Carries the drive shaft of a belt-driven table at the end of its bed. Datum: shaft axis and belt's middle plane; x away from the bed, z up (mm).

- Bed end at x −47.5: M5 threads at y ±45, z −26 and −10; 4 mm dowels at y ±35, z −18. Mounting plane at z −33, not to be touched.
- Two bearings, 28 outside, 8 wide, inner faces at y ±20; one located, one floating. Belt pull 845 N towards the bed.
- Pulley 36 across, 30 wide, dropped in from above; both belt runs leave towards the bed.
- Motor side: coupling 32 across from y −33.5; bracket spigot 52 across, seated at y −56.5, four M3 screws at radius 20. Torque 3.9 N m.
- Other side: 34 mm disc at y 40 with its sensor; three leads with 7 × 4 plugs come along the bed at y 23.5 to 29.5, z −26 to −20.
- Stops: M4 at y ±22.5, z 24.5, together 3.2 kN.
- Covers, all on M3 screws: bridge cover on top (x −37.5, y ±27.5), its hems 4 deep at y ±32 to ±34.5; 1.5 mm lid under it and down the rear (y ±23, z 0); side cover at y −58.5 (from above, x −37.5, y −54); sensor cover and socket plate at y 50.5 (x −41.5 and 26, z 5 and −18).
- Grease nipples at y ±40, z 14.5 run into the front face as the stops give. The coupling's clamp screw, at y −38, z 11, is reached from the rear with a 3 mm key.
- 300 a year.

Bearings, bracket and pulley must share one axis, so everything is cut in one block of 6061-T6, and the bearing seats and the bracket's register are bored in one holding.

Both bearings sit in a single 28 H7 through bore, interrupted by the pulley's pocket. A circlip and a screwed-on cap locate one bearing; the pocket leaves the circlip's groove a land of 2.3 mm. The other bearing has no groove and floats. Each seat carries about 422 N, or 422 / (28 × 8) = 1.9 MPa.

The pocket is 33 mm wide and open at the top, so the pulley can be lowered in. A window runs from it to the bed for the belt. On the side away from the motor, a milled room holds disc and sensor. An 11 mm hole in the front wall lets the plugs through.

The bed screws are tightened through 9 mm holes from the rear, against a 12 mm wall.

The model, in FreeCAD:

```python
"""Drive housing. x runs from the shaft's axis, y from the belt's middle plane, but z from the mounting plane: the shaft's axis lies at z = 33."""

import math
import FreeCAD as App
import Part
from FreeCAD import Vector

SIDES = (-1, 1)
PITCH = {2: 0.4, 3: 0.5, 4: 0.7, 5: 0.8}  # ISO metric coarse threads
TAP_DRILL = {3: 2.5, 4: 3.3, 5: 4.2}
CLEAR = {3: 3.4, 4: 4.5, 5: 5.5}
RUN_OUT = 2  # pitches drilled past a blind thread
DRILL_POINT = 140
LEAD_IN = 0.5
SHEET, BEND_R = 1.5, 1.5
LENGTH = 900
WIDTH = 120
BODY_Y = WIDTH / 2 - SHEET  # the faces that the side covers lie on
END_H, END_Z0 = 65, 0.5  # the end pieces stand clear of the mounting plane
END_Z1 = END_Z0 + END_H
SHAFT_X, SHAFT_Z = LENGTH - END_H / 2, END_Z0 + END_H / 2
PLATE_T, BED_L = 10, 810
HOUSING_X = PLATE_T + BED_L
RAIL_Y = 40
NIPPLE_Z = 19.5
SEAT_Z = 28
END_SCREWS = [(s * 45, z) for s in SIDES for z in (7, 23)]  # y and z of the four M5 at each end
DOWEL_D, DOWEL_L, DOWEL_IN_BED, DOWEL_ROOM = 4, 12, 7, 1  # ISO 2338
DOWEL_SLIP_D = DOWEL_D + 0.02
DOWEL_PILOT, DOWEL_LEAD = 3.8, 0.3
DOWEL_SEAT = DOWEL_L - DOWEL_IN_BED + DOWEL_ROOM  # deep, in the end pieces
DOWEL_SLOT_RUN = 1  # the far dowel only clocks its end piece
DOWELS = [(s * 35, 15) for s in SIDES]
STRIP_W = 13
LOAD_HOLES = (108, 85)
STRIP_Y = LOAD_HOLES[1] / 2
COVER_L, COVER_GAP = 835, 1.5  # the gap on each side of the slide's raised strips, which run between the covers
BRIDGE_Y = STRIP_Y - STRIP_W / 2 - COVER_GAP
HEM_W = 2.5
GROOVE_Y, GROOVE_D = (BRIDGE_Y - HEM_W - 0.5, BRIDGE_Y + 0.5), 5  # the end pieces take the bridge's hems
TOP_SCREW_XS, BRIDGE_SCREW_Y, LIP_SCREW_Y, TOP_SCREW_DEEP = (5, COVER_L - 5), 27.5, 54, 9.5
DRIVE_BEARING = (12, 28, 8, 17.1)  # 6001
DRIVE_BEARING_Y, DRIVE_FLOAT = 20, 0.1
DRIVE_CIRCLIP = (29.4, 1.2, 1.3, 4.8, 2.9, 5.4)  # DIN 472 28 x 1.2
BEARING_OUT_Y = DRIVE_BEARING_Y + DRIVE_BEARING[2]
COLLAR_Y = -33.5
HUB_L = 11
CENTRE_L = 11
PINCH_OFFSET = 11
PINCH_FROM_END = 4.5
COUPLING_END_Y = COLLAR_Y - 2 * HUB_L - CENTRE_L
PINCH_YS = (COLLAR_Y - PINCH_FROM_END, COUPLING_END_Y + PINCH_FROM_END)
FRONT, REAR = HOUSING_X - SHAFT_X, LENGTH - SHAFT_X - 1.7  # the lid's screw heads stay within the table's length
HOUSING_FAR_Y, SEAM = 50.5, 1
WINDOW_Y, WINDOW_Z, WINDOW_R = 17.5, (12, 58), 4.5
POCKET_X, POCKET_Y, POCKET_R = (-29.5, 22.5), 16.5, 6.5  # leaves the circlip a land of 2.3
COUPLING_ROOM_D = 34
END_SCREW_WALL, END_SCREW_WAY_D, PINCH_WAY_D = 12, 9, 4
ROOM_X, ROOM_Z, ROOM_Y = (-34.5, 23), (5, 57.5), BEARING_OUT_Y + DRIVE_FLOAT  # for the origin sensor
WELL, WELL_D, WELL_Y = (-25.5, 14), 17, 20  # the leads turn here into the bed's groove
LEAD_HOLE, LEAD_HOLE_D = (26, 11.5), 11  # the sensors' plugs pass it
COVER_SCREWS, SOCKET_PLATE_SCREWS = ([(x, z) for x in (-41.5, 26)] for z in (38, 15))
RETAINER_SCREW = 19.5
M3_DEEP = 7.5
LID_SCREW_Y = 23
SKIRT_X = REAR - SHEET
REGISTER_D = 52
REGISTER_DEEP = 2
REGISTER_Y = REGISTER_DEEP - BODY_Y
BRACKET_SCREWS, BRACKET_SCREW_DEEP = [(20, 0), (0, 20), (-20, 0), (0, -20)], 6.5
BUFFERS = [(s * 22.5, 57.5) for s in SIDES]  # y and z at each end
BUFFER_SEAT_DEEP = 6.5
NIPPLE_ROOM_D, NIPPLE_ROOM_DEEP = 8, 6  # the grease nipples run into the housing's face while the buffers give
ORIGIN_STAND_X = (-30, -18)
ORIGIN_SCREWS = [(sum(ORIGIN_STAND_X) / 2, z) for z in (43, 50.5)]
UP = Vector(0, 0, 1)
NEAR = Vector(0, -1, 0)
FAR = Vector(0, 1, 0)
BACK = Vector(-1, 0, 0)
AHEAD = Vector(1, 0, 0)


def facing(point, out):
    """A place whose z axis points along out."""
    return App.Placement(Vector(*point), App.Rotation(UP, out))


def turned(outline):
    """A solid of revolution about z, from (radius, z) points."""
    points = [Vector(r, 0, z) for r, z in outline]
    face = Part.Face(Part.makePolygon(points + points[:1]))
    return face.revolve(Vector(0, 0, 0), UP, 360)


def point_of(d):
    return d / 2 / math.tan(math.radians(DRILL_POINT / 2))


def drill_depth(size, deep):
    return deep + RUN_OUT * PITCH[size]


def plain_hole(d, deep):
    return turned([(0, 0), (d / 2, 0), (d / 2, -deep), (0, -deep)])


def drilled_hole(d, deep):
    return turned([(0, 0), (d / 2, 0), (d / 2, -deep), (0, -deep - point_of(d))])


def tapped_hole(size, deep):
    core, floor = TAP_DRILL[size], drill_depth(size, deep)
    return turned([(0, 0), (size / 2, 0), (size / 2, -deep), (core / 2, -deep), (core / 2, -floor), (0, -floor - point_of(core))])


def seat_hole(d, deep, lead=LEAD_IN):
    """A bore with a lead-in at its mouth."""
    return turned([(0, 0), (d / 2 + lead, 0), (d / 2, -lead), (d / 2, -deep), (0, -deep)])


def dowel_hole(d, deep, below=DOWEL_ROOM):
    """Reamed, with a lead-in and the pilot drill's end below."""
    return seat_hole(d, deep, DOWEL_LEAD).fuse(drilled_hole(DOWEL_PILOT, deep + below))


def slot_outline(d, z):
    r, h = d / 2, DOWEL_SLOT_RUN / 2
    a, b, c, e = Vector(r, -h, z), Vector(r, h, z), Vector(-r, h, z), Vector(-r, -h, z)
    return Part.Wire([
        Part.LineSegment(a, b).toShape(),
        Part.Arc(b, Vector(0, h + r, z), c).toShape(),
        Part.LineSegment(c, e).toShape(),
        Part.Arc(e, Vector(0, -h - r, z), a).toShape(),
    ])


def dowel_slot():
    """Long along its own y, with a lead-in."""
    slot = Part.Face(slot_outline(DOWEL_SLIP_D, 0)).extrude(Vector(0, 0, -DOWEL_SEAT))
    mouth = Part.makeLoft([slot_outline(DOWEL_SLIP_D + 2 * DOWEL_LEAD, 0), slot_outline(DOWEL_SLIP_D, -DOWEL_LEAD)], True, True)
    return slot.fuse(mouth)


def dowel_seats(body, x, out):
    """A hole for the near dowel and a slot for the far one, in the face at x."""
    body = sink(body, dowel_hole(DOWEL_SLIP_D, DOWEL_SEAT), out, [(x, *DOWELS[0])])
    return sink(body, dowel_slot(), out, [(x, *DOWELS[1])])


def sink(body, hole, out, points):
    """Cuts a hole at each point, in a face that looks along out."""
    for point in points:
        body = body.cut(hole.transformed(facing(point, out).toMatrix()))
    return body


def block(x, y, z):
    """A box between three pairs of coordinates."""
    return Part.makeBox(x[1] - x[0], y[1] - y[0], z[1] - z[0], Vector(x[0], y[0], z[0]))


def rounded(box, r, axis):
    """The box with its edges along axis rounded."""
    return box.makeFillet(r, [e for e in box.Edges if abs(e.Curve.Direction.dot(axis)) > 0.9])


land, top_x = END_Z1 - SHEET, TOP_SCREW_XS[1] - SHAFT_X
section = [
    Vector(FRONT, -BODY_Y, END_Z0),
    Vector(FRONT, HOUSING_FAR_Y, END_Z0),
    Vector(FRONT, HOUSING_FAR_Y, END_Z1 - SEAM),
    Vector(FRONT, HOUSING_FAR_Y - SEAM, END_Z1),
    Vector(FRONT, -BODY_Y + BEND_R, END_Z1),
    Vector(FRONT, -BODY_Y, END_Z1 - BEND_R),
]
housing = Part.Face(Part.makePolygon(section + section[:1])).extrude(Vector(REAR - FRONT, 0, 0))

# the lid's seat and the two grooves
housing = housing.cut(block((FRONT, REAR), (-GROOVE_Y[1], GROOVE_Y[1]), (land, END_Z1)))
housing = housing.cut(block((FRONT, REAR), (-GROOVE_Y[1], -GROOVE_Y[0]), (END_Z1 - GROOVE_D, END_Z1)))
housing = housing.cut(block((FRONT, REAR), GROOVE_Y, (END_Z1 - GROOVE_D, END_Z1)))

# the lid's skirt lies flush in the rear face
housing = housing.cut(block((SKIRT_X, REAR), (-BODY_Y, HOUSING_FAR_Y), (END_Z0, END_Z1 - GROOVE_D)))
housing = housing.cut(block((SKIRT_X, REAR), (-GROOVE_Y[1], GROOVE_Y[1]), (END_Z0, END_Z1)))
housing = housing.removeSplitter()
bend = [e for e in housing.Edges if e.CenterOfMass.distanceToPoint(Vector(SKIRT_X, 0, land)) < 0.01]
housing = housing.makeChamfer(BEND_R, bend)

# pulley pocket
housing = housing.cut(rounded(block(POCKET_X, (-POCKET_Y, POCKET_Y), (WINDOW_Z[0], WINDOW_Z[0] + END_H)), POCKET_R, UP))
# belt window
housing = housing.cut(rounded(block((FRONT, POCKET_X[0] + POCKET_R), (-WINDOW_Y, WINDOW_Y), WINDOW_Z), WINDOW_R, AHEAD))
# sensor room
housing = housing.cut(rounded(block(ROOM_X, (ROOM_Y, HOUSING_FAR_Y), ROOM_Z), POCKET_R, FAR))

housing = sink(housing, seat_hole(REGISTER_D, REGISTER_DEEP), NEAR, [(0, -BODY_Y, SHAFT_Z)])
housing = sink(housing, plain_hole(COUPLING_ROOM_D, BODY_Y - ROOM_Y - LEAD_IN), NEAR, [(0, -BODY_Y, SHAFT_Z)])
housing = sink(housing, seat_hole(DRIVE_BEARING[1], ROOM_Y), NEAR, [(0, -ROOM_Y - LEAD_IN, SHAFT_Z)])  # both seats are one bore, 28 H7
housing = sink(housing, seat_hole(DRIVE_BEARING[1], ROOM_Y), FAR, [(0, ROOM_Y, SHAFT_Z)])
housing = sink(housing, plain_hole(DRIVE_CIRCLIP[0], DRIVE_CIRCLIP[2]), FAR, [(0, DRIVE_BEARING_Y + DRIVE_CIRCLIP[2] - DRIVE_CIRCLIP[1], SHAFT_Z)])
housing = sink(housing, tapped_hole(3, BRACKET_SCREW_DEEP), NEAR, [(x, REGISTER_Y, SHAFT_Z + z) for x, z in BRACKET_SCREWS])
housing = sink(housing, plain_hole(WELL_D, ROOM_Y - WELL_Y), FAR, [(WELL[0], ROOM_Y, WELL[1])])
housing = sink(housing, tapped_hole(3, M3_DEEP), FAR, [(x, ROOM_Y, z) for x, z in [*ORIGIN_SCREWS, *[(0, SHAFT_Z + s * RETAINER_SCREW) for s in SIDES]]])
housing = sink(housing, tapped_hole(3, M3_DEEP), FAR, [(x, HOUSING_FAR_Y, z) for x, z in COVER_SCREWS + SOCKET_PLATE_SCREWS])
housing = sink(housing, plain_hole(CLEAR[5], END_SCREW_WALL), BACK, [(FRONT, y, z) for y, z in END_SCREWS])
housing = dowel_seats(housing, FRONT, BACK)
housing = sink(housing, seat_hole(LEAD_HOLE_D, WELL[0] - FRONT), BACK, [(FRONT, *LEAD_HOLE)])
housing = sink(housing, tapped_hole(4, BUFFER_SEAT_DEEP), BACK, [(FRONT, y, z) for y, z in BUFFERS])
housing = sink(housing, plain_hole(NIPPLE_ROOM_D, NIPPLE_ROOM_DEEP), BACK, [(FRONT, s * RAIL_Y, SEAT_Z + NIPPLE_Z) for s in SIDES])
housing = sink(housing, plain_hole(END_SCREW_WAY_D, REAR - FRONT - END_SCREW_WALL), AHEAD, [(REAR, y, z) for y, z in END_SCREWS])
housing = sink(housing, drilled_hole(PINCH_WAY_D, REAR - PINCH_OFFSET + 2), AHEAD, [(REAR, PINCH_YS[0], SHAFT_Z + PINCH_OFFSET)])
housing = sink(housing, tapped_hole(3, TOP_SCREW_DEEP), AHEAD, [(SKIRT_X, s * LID_SCREW_Y, SHAFT_Z) for s in SIDES])
housing = sink(housing, tapped_hole(3, TOP_SCREW_DEEP), UP, [(top_x, -LIP_SCREW_Y, END_Z1)])
housing = sink(housing, tapped_hole(3, M3_DEEP), UP, [(top_x, s * BRIDGE_SCREW_Y, land) for s in SIDES])

result = housing.removeSplitter()
Part.show(result)
```
